On an outdoor transformer station, a copper earth bar and a steel stand for parked cable plugs are bolted to the front of the oil tank. This part gives each bolt its thread.

- The tank's front is 6 mm steel plate with oil behind it. It must not be pierced.
- The earth bar is 30 mm wide and 8 mm thick. Its two bolts sit 300 mm apart. Cable lugs are screwed to it, and their M8 bolts stick out up to 4 mm behind it.
- The stand is 6 mm thick. Its two bolts sit 280 mm apart. It carries up to three plugs of 0.75 kg with part of their cables.
- All four bolts are M12 and measure 25 mm under the washer. They must not touch the tank.
- The part must conduct earth current from bar to tank, and stay within the bar's width.
- Rain and −30 to +40 °C.
- We need 1200 a year.

The bolts need a deep thread in front of a plate that may not be drilled. So the thread sits in a solid boss that is welded on the outside, and the oil side stays whole.

**Height.** Through the 6 mm stand, a bolt reaches 25 − 6 = 19 mm into the boss. At 20 mm high, the boss keeps its tip 1 mm off the tank. Through the 8 mm bar it reaches 17 mm, less the thickness of any lug under its head. The bar then stands 20 mm off the plate, well clear of the M8 bolts that stick out 4 mm behind it.

**Diameter.** 28 mm leaves an 8 mm wall round the M12 thread, and hides behind the 30 mm bar.

**Material and process.** S235 welds to the tank and carries the earth current into it. It would rust bare, so it is painted with the tank. Paint would insulate the earth bar, so the boss's front face and thread are masked first, and coated with contact grease before the bar is bolted on. The part is round, so it is turned from bar and tapped right through in the lathe. Both mouths of the thread are chamfered by 0.5 mm.

The model, in FreeCAD:

```python
"""Earth boss."""

import FreeCAD as App
import Part
from FreeCAD import Vector

EARTH_BOSS_D = 28
EARTH_BOSS_H = 20


def turned(profile):
    """Revolves corners (r, z) about Z."""
    points = [Vector(r, 0, z) for r, z in profile]
    face = Part.Face(Part.makePolygon(points + points[:1]))
    return face.revolve(Vector(0, 0, 0), Vector(0, 0, 1), 360)


def tapped_boss(d, outside, high):
    """Tapped through, with both mouths chamfered."""
    r, c = d / 2, 0.5
    return turned([(r, c), (r + c, 0), (outside / 2, 0), (outside / 2, high - 1), (outside / 2 - 1, high), (r + c, high), (r, high - c)])


result = tapped_boss(12, EARTH_BOSS_D, EARTH_BOSS_H)
Part.show(result)
```
